A bridge chip in a drive adapter gives off 1.1 W and has to pass it to a steel wall that faces it, in server air at 55 °C. The chip's face is 10 x 10 mm and lies 1.35 mm from the wall. Measured from the chip's centre, the wall ends 4.4 mm above; to the sides it keeps its full height from 4.9 mm on the left to 9 mm on the right, and slopes down further left. The part goes onto the wall first, and the chip then swings against it, so it must make up for tolerances in the gap without loading the chip hard. Each adapter takes one, 30,000 a year.

The gap varies with the sheet, the board and the solder, so a soft filler suits it better than a hard spacer. The pad is ceramic-filled silicone of 3 W/m K, cut from 1.75 mm sheet. In a gap of 1.35 mm it is squeezed by 0.4 mm, or 23%. Over the 94 mm² shared by chip and wall it drops about 5 K at 1.1 W.

The outline is a plain 14.8 x 10 mm rectangle with 0.5 mm corners, which a steel-rule die cuts in one stroke. It reaches 1.5 and 3.3 mm past the chip's sides, so it need not be placed exactly. It sits 0.5 mm low because the wall ends below the chip's top edge, and a strip of 0.5 mm of the chip stays uncovered. Its own tack holds it until the chip closes on it.

CAD program (CadQuery, mm):

```python
"""Thermal pad. The chip's centre is at X 36.5, Y 11, with X to the right and Y up; the face at Z = 0 meets the chip, the other the wall."""

import cadquery as cq

PAD_T, PAD_Y, PAD_Z = 1.75, (30.0, 44.8), (5.5, 15.5)

(a0, a1), (b0, b1) = PAD_Y, PAD_Z
radius = 0.5

result = (
    cq.Workplane("XY", origin=((a0 + a1) / 2, (b0 + b1) / 2, 0))
    .rect(a1 - a0, b1 - b0)
    .extrude(PAD_T)
    .edges("|Z")
    .fillet(radius)
)
```
